At the end of a blasting robot's arm, this piece joins a blast hose, 32 mm bore and 48 mm outside, to a nozzle with a 50 mm thread, 4.5 turns to the inch and 22 mm long. A rubber washer seals between them: a 44 mm disc that the nozzle squeezes to 11 mm, and behind it a neck of 38 mm diameter and 5 mm length, against which the hose butts. Grit at up to 11 bar passes through and tries to push the hose out with about 2 kN; the holder swings with the nozzle past other parts 41 mm from its axis, its weight counts against the arm's payload, and 40 are needed a year.

Grit would soon cut through aluminium, but here it only meets rubber: the hose butts on the washer's neck, which lines the step. That allows light 6061-T6, turned from bar to 66 mm diameter and 118 mm length. The radius of 33 mm leaves 8 mm to the parts it swings past, enough for low screw heads.

The front 24 mm is threaded for the nozzle. The washer's seat lies 33 mm deep, so a nozzle screwed fully home leaves exactly 11 mm for it.

Behind it, 80 mm of 48.5 mm bore takes the hose. Six grooves, 4 mm wide and 51 mm in diameter, give the swelling hose something to grip. Four 3.8 mm pilot holes take pointed 4.8 mm screws, which cut 7 mm into the hose's 8 mm wall without piercing it. If the screws alone held, each would carry 500 N.

The model, in CadQuery:

```python
"""Nozzle holder. Takes the 32 x 48 blast hose, which butts on the neck of the nozzle's washer."""

import cadquery as cq

HOSE_D, SLEEVE_D, HOLDER_L = 48, 66, 118
HOLDER_WASHER = -33
HOLDER_HOSE = -38
HOSE_SCREWS, HOSE_GROOVES, GROOVE_W, GROOVE_D = (30, 62), (10, 18, 38, 46, 54, 68), 4, 51  # from the hose's end
HOSE_SCREW_PILOT = 3.8


def hose_grip(body, end):
    """Feature: grooves that the hose swells into, and the pilot holes of its screws; the hose's end lies at z = end."""
    for z in HOSE_GROOVES:
        groove = cq.Workplane("XY", origin=(0, 0, end - z)).circle(GROOVE_D / 2).extrude(-GROOVE_W)
        body = body.cut(groove)
    screws = (
        cq.Workplane("YZ")
        .pushPoints([(0, end - z) for z in HOSE_SCREWS])
        .circle(HOSE_SCREW_PILOT / 2)
        .extrude(SLEEVE_D / 2, both=True)
    )
    return body.cut(screws)


NOZZLE_THREAD = 50
NOZZLE_CORE, WASHER_NECK = 44.4, 38


def holder_sleeve():
    """Feature: the turned body; z = 0 is its front."""
    return (
        cq.Workplane("XY")
        .circle(SLEEVE_D / 2)
        .extrude(-HOLDER_L)
        .edges("%CIRCLE")
        .chamfer(1)
        .faces(">Z")
        .workplane()
        .hole(WASHER_NECK + 0.2)
        .faces(">Z")
        .workplane()
        .hole(NOZZLE_CORE, -HOLDER_WASHER)
        .faces(">Z")
        .workplane()
        .hole(NOZZLE_THREAD, 24)
        .faces("<Z")
        .workplane()
        .hole(HOSE_D + 0.5, HOLDER_L + HOLDER_HOSE)
    )


holder = hose_grip(holder_sleeve(), HOLDER_HOSE)

result = holder
```
